The skirt hides a robot's running gear.
- Datum: the floor and the robot's vertical axis; y backward.
- It hangs under a base plate, 31 mm up, with M5 threads at (±17, ±214) and (±190, ±108). Other screws' heads under the plate reach 198 mm from the axis. It goes on from below, with the rear castors turned forward.
- Drive wheels need x ±224, y ±82. Castors, 63 mm high at the rollers, sweep 51 mm round (±85, −176) and (±145, 176). Legs, 20 mm thick, stand at (±232, 30).
- The top edge is at 178 mm. In front it pushes a switch strip of 294 mm radius, which stands from 172 to 178 mm height.
- Four downward sensors, 9 mm lenses: (0, ±222), (±150, −165).
- In the back, by degrees from the rear: M6 contacts ±8 and a 16 mm socket 55 on the robot's right, at 105 mm height; M18 sensors 0 and ±16 at 150 mm, ±27 at 120 mm.
- At most 620 mm across, painted. 300 a year.

A bowl nearly 600 mm across is too large to mould at 300 a year, so it is formed from ABS sheet over a raised tool and routed. The wall is 3 mm.

Its side is an arc of 420 mm radius that widens all the way up, from a flat floor to 298 mm radius at the rim. The slope is nearly 8 degrees at the rim and more below, so the part leaves its tool freely. Inside, the wall comes within 0.1 mm of the switch strip's lower edge, so a light bump reaches it.

The floor lies under the base plate and takes eight screws from below. One opening, cut up to 66 mm height, joins the room for wheels, castors, legs and the plate's screw heads. That is 3 mm above the castors' rollers. At the rear castors it breaks through the side as two arches; in front it only nicks the rounded foot.

Four 12 mm holes in the floor clear the downward lenses. The holes for the rear sensors, contacts and socket are drilled square to the curved wall in a jig.

CAD program (OpenSCAD, mm):

```openscad
/* Skirt. */

$fn = 96;
ROUND_FN = 240;  // the skirt's large radii
EPS = 1;

WALL = 3;  // formed shells
SLOT_Z = [178, 201];  // the skirt's top edge, and the top of the slot above it
SKIRT_Z = 28;
SKIRT_ARC = [-118, 236, 420];  // centre and radius of its side
SKIRT_FOOT_R = 24;
SKIRT_MOUTH_R = 201;
SKIRT_MOUTH_H = 38;  // the rear castors swing in arches
SKIRT_SCREWS = [for (p = [[17, 214], [190, 108]], sx = [-1, 1], sy = [-1, 1]) [sx * p[0], sy * p[1]]];
CLIFFS = [[0, -222], [-150, -165], [150, -165], [0, 222]];  // drop sensors for creeping: where they look straight down
CLIFF_LENS = [9, 10, 12];  // barrel, its hole in the base plate and in the skirt
REAR_SENSOR_Z = 150;
SONAR_TURNS = [-16, 16];  // the dock receiver sits between them
REAR_SENSOR = [18, 15, 24, 4];  // M18 barrel, its length, bezel, its height
SENSOR_HOLE = REAR_SENSOR[0] + 0.5;
REAR_DROP_Z = 120;  // two drop sensors look astern, outside the rear castors' tracks
REAR_DROP_TURNS = [-27, 27];
CONTACT_Z = 105;  // charging contacts and socket
CONTACT_TURNS = [-8, 8];
SOCKET_TURN = 55;
SOCKET_HOLE = 16.5;  // GX16
FRONT_CASTOR = [85, -176];  // x and y
REAR_CASTOR = [145, 176];
CASTORS_AT = [for (s = [-1, 1], p = [FRONT_CASTOR, REAR_CASTOR]) [s * p[0], p[1]]];
CASTOR_ROOM = 53;
LEGS_AT = [[-232, 30], [232, 30]];
LEG_ROOM = 13;  // in the skirt
WHEEL_ROOM = [157, 224, 82];  // from x, to x, half length
CLEAR_M5 = 5.5;  // ISO 273, medium
CLEAR_M6 = 6.6;

function arc(centre, radius, from, to, steps) =
    [for (i = [0 : steps])
        let (a = from + (to - from) * i / steps)
        centre + radius * [cos(a), sin(a)]];

// The plane that touches the skirt, so many degrees from the back.
module skirt_plane(turn, height = CONTACT_Z) {
    tilt = asin((height - SKIRT_ARC[1]) / SKIRT_ARC[2]);
    rotate([0, 0, turn])
        translate([0, SKIRT_ARC[0], SKIRT_ARC[1]])
            rotate([tilt - 90, 0, 0])
                translate([0, 0, SKIRT_ARC[2]])
                    children();
}

module side_hole(diameter, depth = 8) {
    translate([0, 0, -depth])
        cylinder(d = diameter, h = depth + EPS);
}

module floor_hole(diameter) {
    translate([0, 0, SKIRT_Z - EPS])
        cylinder(d = diameter, h = WALL + 2 * EPS);
}

module skirt_section(inset = 0, top = SLOT_Z[0]) {
    centre = [SKIRT_ARC[0], SKIRT_ARC[1]];
    radius = SKIRT_ARC[2];
    foot_z = SKIRT_Z + SKIRT_FOOT_R;
    foot_turn = asin((foot_z - centre[1]) / (radius - SKIRT_FOOT_R));
    foot = [centre[0] + (radius - SKIRT_FOOT_R) * cos(foot_turn), foot_z];
    top_turn = asin((top - centre[1]) / (radius - inset));
    side = arc(centre, radius - inset, foot_turn, top_turn, 12);

    polygon(concat(
        [[0, SKIRT_Z + inset]],
        arc(foot, SKIRT_FOOT_R - inset, -90, foot_turn, 10),
        [for (i = [1 : len(side) - 1]) side[i]],
        [[0, top]]
    ));
}

module skirt_body() {
    rotate_extrude($fn = ROUND_FN)
        difference() {
            skirt_section();
            skirt_section(WALL, SLOT_Z[0] + 1);
        }
}

module skirt_mouth() {
    circle(SKIRT_MOUTH_R, $fn = ROUND_FN);
    offset(r = 35)
        square([2 * WHEEL_ROOM[1] - 70, 2 * WHEEL_ROOM[2] - 70], center = true);
    for (p = CASTORS_AT)
        translate(p) circle(CASTOR_ROOM);
    for (p = LEGS_AT)
        translate(p) circle(LEG_ROOM);
}

module skirt() {
    difference() {
        skirt_body();
        linear_extrude(height = SKIRT_Z + SKIRT_MOUTH_H)
            skirt_mouth();
        for (p = SKIRT_SCREWS)
            translate(p) floor_hole(CLEAR_M5);
        for (turn = CONTACT_TURNS)
            skirt_plane(turn) side_hole(CLEAR_M6);
        skirt_plane(SOCKET_TURN) side_hole(SOCKET_HOLE);
        for (p = CLIFFS)
            translate(p) floor_hole(CLIFF_LENS[2]);
        // the dock receiver's place, then the sonars'
        for (turn = concat([0], SONAR_TURNS))
            skirt_plane(turn, REAR_SENSOR_Z) side_hole(SENSOR_HOLE);
        for (turn = REAR_DROP_TURNS)
            skirt_plane(turn, REAR_DROP_Z) side_hole(SENSOR_HOLE);
    }
}

skirt();
```
